- Holds a top jaw down on a chuck's hardened master jaw, and locates it sideways. Heights are from the underside of the master jaw's slot lips.
- Master jaw's slot: 16 mm wide between the lips; below them 24 mm wide and 9.5 mm deep, with 3 mm chamfers in the bottom corners. Its inner end is blind and round, centred 67 mm from the open outer end: 18 mm across between the lips, 24 mm below them.
- Top jaw: a 16 mm groove from 11.1 to 16.1 mm up. Sideways play at most 0.05 mm.
- Two M12 screws, class 12.9, 30 mm apart, tightened to 105 N·m. Their tips reach 3.9 mm below the datum.
- In the standard position the nut's centre is 45 mm from the slot's open outer end. It must shift 19 mm or more outward without standing out.
- Coolant and chips; 1,000 needed yearly.

Each screw pulls with about 105 / (0.2 x 0.012) = 44 kN, so the lips take 88 kN. A foot 22.5 mm wide and 50 mm long bears on 6.5 x 50 = 325 mm², less 10 mm² at the slot's round end, which gives 280 MPa. 42CrMo4 tempered to 32 HRC carries that.

The 50 mm length leaves 4 mm of metal beyond each threaded hole. It also puts the nut's end 20 mm inside the slot, enough for the outward shift. At the other end the foot's corners clear the slot's round end by 0.36 mm.

The foot is 8.5 mm high, 1 mm clear of the slot's floor, with 3 mm chamfers to clear the slot's own. The neck rises 14.5 mm, so it enters the top jaw's groove by 3.4 mm without touching bottom. It is ground, because its fit places the top jaw. At 15.98 mm, it has 0.02 mm of play in each jaw, so the top jaw can shift 0.04 mm on the master jaw. A neck of 15.97 mm would let it shift 0.06 mm, 0.01 mm too much.

The nut is milled from flat bar, and blackened against rust.

The model, in build123d:

```python
"""T-nut. z = 0 is the foot's underside; the brief's datum, the underside of the slot's lips, is at z = 8.5."""

from build123d import *

EDGE = 0.5
KEY_PLAY = 0.02  # in each jaw, so the top jaw has twice this
SLOT_W = 16
TEE_CHAMFER = 3
JAW_M = 12
SCREW_PITCH = 30
NUT_L, NUT_H, NUT_NECK, NUT_FOOT_W, NUT_FOOT_H = 50, 23, SLOT_W - KEY_PLAY, 22.5, 8.5

with BuildPart() as nut:
    with BuildSketch(Plane.YZ) as section:
        Rectangle(NUT_FOOT_W, NUT_FOOT_H, align=(Align.CENTER, Align.MIN))
        chamfer(section.vertices().group_by(Axis.Y)[0], TEE_CHAMFER)
        Rectangle(NUT_NECK, NUT_H, align=(Align.CENTER, Align.MIN))
    extrude(amount=NUT_L / 2, both=True)
    with Locations((0, 0, NUT_H)), GridLocations(SCREW_PITCH, 0, 2, 1):
        CounterSinkHole(JAW_M / 2, JAW_M / 2 + EDGE, counter_sink_angle=90)

result = nut.part
```
